A welding fixture is built on this part, which screws to a round turntable, 810 mm across, with a 240 mm pilot, eight M16 threads on 756 mm, and screw heads inside the pilot that reach out to 224 mm. From the same axis, four slides at right angles each need four M10 threads, 200 and 370 mm out and 34 mm to either side; they are levelled on a setting bed, and four steel bars on the diagonals join the rim to an outer frame. Work of 500 kg, its centre 0.27 m in front, hangs from it in any position, a 500 A weld return screws on by an M10 lug at 160 mm radius on a diagonal, and an 8 mm gauge pin enters at 260 mm radius, 112.5° from one slide and in line with one of the M16 threads; 150 a year.

The turntable behind gives the stiffness, so this disc mainly has to lie flat on it and hold threads. S235 plate of 19.05 mm is enough, and it takes the welds of the diagonal bars.

Only the back is faced, to 17.55 mm. Outside the weld lug's seat the front can stay as rolled, because the slides are levelled on their own bed. What is left gives the sixteen M10 threads well over one and a half diameters.

The 240 mm bore centres the disc on the pilot and leaves the turntable's screw heads free. Eight 18 mm holes near the rim, on the widest circle there is, take the work's overhang: 4.9 kN × 0.27 m = 1.3 kN m over 756 mm is a couple of only 1.7 kN.

The lug's thread goes right through, like the other sixteen, and is deburred behind. Under a blind one 12 mm deep, the drill's point would end 17.55 mm down, right at the faced back, where it can raise a burr. Scale under the lug would heat under 500 A, so its seat, a spot 60 mm across, is ground to bright metal and, like the faced back that passes the current on, kept free of paint. The disc is laser-cut, then faced, bored and drilled before the bars are welded on. They are only stitched, out at the rim, to keep the machined face from pulling.

The model, in OpenSCAD:

```openscad
// Faceplate.

$fn = 96;
FINE = 360;  // facets of the rim and the bore
eps = 0.01;

SKIM = 1.5;
LEAD_IN = 0.5;
CLEAR_M16 = 18;  // ISO 273
THICK = 19.05;
DISC_D = 810;
DISC_CIRCLE = 756;
FACED_T = THICK - SKIM;
TABLE_PILOT = 240;

TABLE_ZERO = [260, 112.5];  // radius, angle
POSITIONER_PIN = 8;
TABLE_LUG = [160, 45];  // the weld return
PACKER_SCREWS = [170, 68];  // spacing
PACKER_X = 285;
M10 = 10;

function polar(r, angle) = [r * cos(angle), r * sin(angle)];

// A hole through the faced disc.
module hole(d, at) {
    translate([at.x, at.y, SKIM - eps])
        cylinder(d = d, h = FACED_T + 2 * eps);
}

// The bore, with a lead-in at the back.
module bore(d) {
    r = d / 2;
    rotate_extrude($fn = FINE)
        polygon([
            [0, SKIM - eps],
            [r + LEAD_IN + eps, SKIM - eps],
            [r, SKIM + LEAD_IN],
            [r, THICK + eps],
            [0, THICK + eps]
        ]);
}

difference() {
    translate([0, 0, SKIM])
        cylinder(d = DISC_D, h = FACED_T, $fn = FINE);

    bore(TABLE_PILOT);

    for (k = [0 : 7])
        hole(CLEAR_M16, polar(DISC_CIRCLE / 2, 22.5 + 45 * k));

    hole(POSITIONER_PIN, polar(TABLE_ZERO[0], TABLE_ZERO[1]));

    // its seat, 60 across, is ground bright; like the faced back, it stays free of paint
    hole(M10, polar(TABLE_LUG[0], TABLE_LUG[1]));

    // Threads at their major diameter
    for (k = [0 : 3], a = [-1, 1], b = [-1, 1])
        rotate([0, 0, 90 * k])
            hole(M10, [PACKER_X + a * PACKER_SCREWS.x / 2, b * PACKER_SCREWS.y / 2]);
}
```
